A boat's propeller shaft passes out through the bottom inside this part, which also ties the skeg together. Distances run forward along the shaft from the front face of the propeller's hub.

- The shaft is 16 mm and turns at 2,000 rpm. It loads its bushes with less than 30 N.
- Each end takes a plastic bush, 24 mm outside and 60 mm long, with a flange 4 mm thick. Set screws of M3 lock each bush 30 mm in from its flange.
- A clamped anode fills the shaft from 3 to 23 mm.
- Steel plates 12 mm thick are welded on above and below, between 50 and 470 mm.
- It passes a 36 mm hole in the hull, in elastic sealant.
- A rubber bellows for a 30 mm outside diameter grips it from 669 mm forward, over at least 40 mm. A seal ring starts at 761 mm.
- Sea water must reach the inner end of the aft bush.
- 40 a year.

Welding and sea water point to stainless steel 316. Cold-drawn tube of 30 x 4 mm already has the outside that the bellows grips, so it is only sawn to 680 mm. It runs from 35 to 715 mm, clear of the anode aft and with 46 mm under the bellows forward.

The 22 mm bore leaves 3 mm of water all round the shaft. Each end is opened to 24 mm over a depth of 62 mm for its bush, which still leaves a 3 mm wall for the set screws. Welding plates to one stretch of the tube will pull it slightly out of line. Both seats are therefore reamed afterwards, in line with each other.

Two 6 mm holes, one on each side at 110 mm, let the sea in just ahead of the aft bush. In the hull's hole the tube has 3 mm of sealant round it, so the hull never forces the shaft's line.

The part in build123d (millimetres):

```python
"""Stern tube. Its z runs aft along the shaft, and the front face of the propeller's hub is at z = 1025."""

from build123d import *

TUBE_D, TUBE_WALL, TUBE_S, WATER_HOLE_S = 30, 4, (310, 990), 915  # cold-drawn, EN ISO 1127 D4
BUSH_GROOVE = (22, 4.15, -30)  # for the set screws: diameter, width, place
UP = (Align.CENTER, Align.CENTER, Align.MIN)
FLIP = Rot(180, 0, 0)
SIDES = (-1, 1)


def facing(at, normal, along=(1, 0, 0)):
    normal = Vector(normal).normalized()
    return Plane(at, x_dir=Vector(along) - normal * normal.dot(Vector(along)), z_dir=normal).location


def radial(z, turn, r):
    """A place r from the tube's axis, turned about it; its own z points straight out."""
    return Rot(0, 0, turn) * facing((r, 0, z), (1, 0, 0), (0, 1, 0))


BUSHES = [Pos(0, 0, TUBE_S[1]), Pos(0, 0, TUBE_S[0]) * FLIP]


def half_section(outside, inside=None):
    """A turned profile from (radius, z) points, both lists in rising z."""
    with BuildSketch(Plane.XZ) as section:
        Polygon(*outside, *(inside or [(0, outside[0][1]), (0, outside[-1][1])])[::-1], align=None)
    return section.sketch


def drills(holes, reach=12):
    """Cutters for holes (places, diameter), each through the wall at its place."""
    return [Solid.make_cylinder(d / 2, 2 * reach, Plane(at * Pos(0, 0, -reach))) for places, d in holes for at in places]


def turned(outside, inside=None):
    with BuildPart() as piece:
        revolve(half_section(outside, inside), Axis.Z)
    return piece.part


def water_holes():
    return [facing((0, side * TUBE_D / 2, WATER_HOLE_S), (0, side, 0)) for side in SIDES]


BUSH_SEAT = (24, 62)


def bush_screws():
    return [at * radial(BUSH_GROOVE[2], turn, TUBE_D / 2) for at in BUSHES for turn in (90, 270)]


d, depth = BUSH_SEAT
with BuildPart() as tube:
    with Locations((0, 0, TUBE_S[0])):
        Cylinder(TUBE_D / 2, TUBE_S[1] - TUBE_S[0], align=UP)
    Hole(TUBE_D / 2 - TUBE_WALL, 2000)
    with Locations(*BUSHES):
        add(turned([(d / 2 - 2, -depth - 1), (d / 2 - 0.25, -depth), (d / 2, -depth), (d / 2, 0)]), mode=Mode.SUBTRACT)
    add(drills([(water_holes(), 6), (bush_screws(), 3)], 8), mode=Mode.SUBTRACT)

result = tube.part
```
